Needed: a retainer for the ball bearing of a hollow input shaft in a robot's elbow, 300 a year.

All from the shaft's axis and the housing's machined face:
- The bearing is 35 x 47 x 7 mm. Its outer ring stands 0.04 mm out of its seat and must be clamped.
- The inner ring, up to 39 mm across, and a snap ring on the shaft turn with the shaft and must not be touched.
- The shaft pushes with up to 170 N along its axis, either way.
- The housing has four M3 threads on a 55 mm circle, at 45°.
- A pulley turns 12 mm in front of the face. A cable plug limits the room to 69 mm across.
- Dry, closed belt case.

The clamped ring is 47 mm across and the turning parts end at 39, so the hole has to lie between. At 42 mm it laps the outer ring by 2.5 mm and clears the inner one by 1.5 mm all round.

The outside is 63 mm. That leaves 2.3 mm of metal beyond the 3.4 mm screw holes and 3 mm to the cable plug.

The thrust is small, 170 / 4 = 43 N per screw, and acts only about 5 mm inside the screw circle. A plate of 2 mm S235 is enough, and as the ring stands proud, the screws load it before the plate lies flat. With low screw heads the whole takes less than 4 of the 12 mm in front.

It is laser cut, its edges are broken, and it is zinc plated.

The model, in build123d:

```python
"""J4 bearing plate. The shaft's axis is at x = 0, y = 200; the side at z = 2 faces the housing, that at z = 0 the pulley."""

import math
from build123d import *

ELBOW_OFFSET = 200  # height of the shaft's axis over the elbow's hinge, which is level with y = 0
J4_LINE = (0, ELBOW_OFFSET)
BEARING_PLATE = (42, 63, 55, 2)  # clamps its outer ring: bore, across, screw circle, thick
CLEAR = {3: 3.4, 4: 4.5, 5: 5.5, 6: 6.6, 8: 9.0, 10: 11.0, 12: 13.5, 16: 18.0}
FLATS = {"X": Plane.YZ, "Y": Plane.XZ, "Z": Plane.XY}


def polar(r, angle, centre=(0, 0)):
    return centre[0] + r * math.cos(math.radians(angle)), centre[1] + r * math.sin(math.radians(angle))


def ring(pcd, count, start=0, centre=(0, 0)):
    return [polar(pcd / 2, start + k * 360 / count, centre) for k in range(count)]


def flat(axis, level):
    """The plane square to that axis; sketches on it read (y, z), (x, z) or (x, y)."""
    return FLATS[axis].offset(-level if axis == "Y" else level)


def disc(d, centre=(0, 0)):
    return Face(Wire.make_circle(d / 2, Plane((*centre, 0))))


def holed(sketch, d, at):
    return sketch - [disc(d, p) for p in at]


def slab(sketch, axis, start, end, taper=0, mode=Mode.ADD):
    """Extrudes a sketch between two levels of an axis; taper is the draft toward the end."""
    way = Vector(*(a == axis for a in "XYZ")) * (end - start)
    faces = [flat(axis, start) * f for f in sketch.faces()]
    extrude([f if f.normal_at().dot(way) > 0 else -f for f in faces], abs(end - start), taper=taper, mode=mode)


def blank(sketch, t):
    """A piece cut from sheet."""
    slab(sketch, "Z", 0, t)


J4_RETAINERS = ring(BEARING_PLATE[2], 4, 45, J4_LINE)

hole, across, _, t = BEARING_PLATE
with BuildPart() as plate:
    blank(holed(disc(across, J4_LINE) - disc(hole, J4_LINE), CLEAR[3], J4_RETAINERS), t)

result = plate.part
```
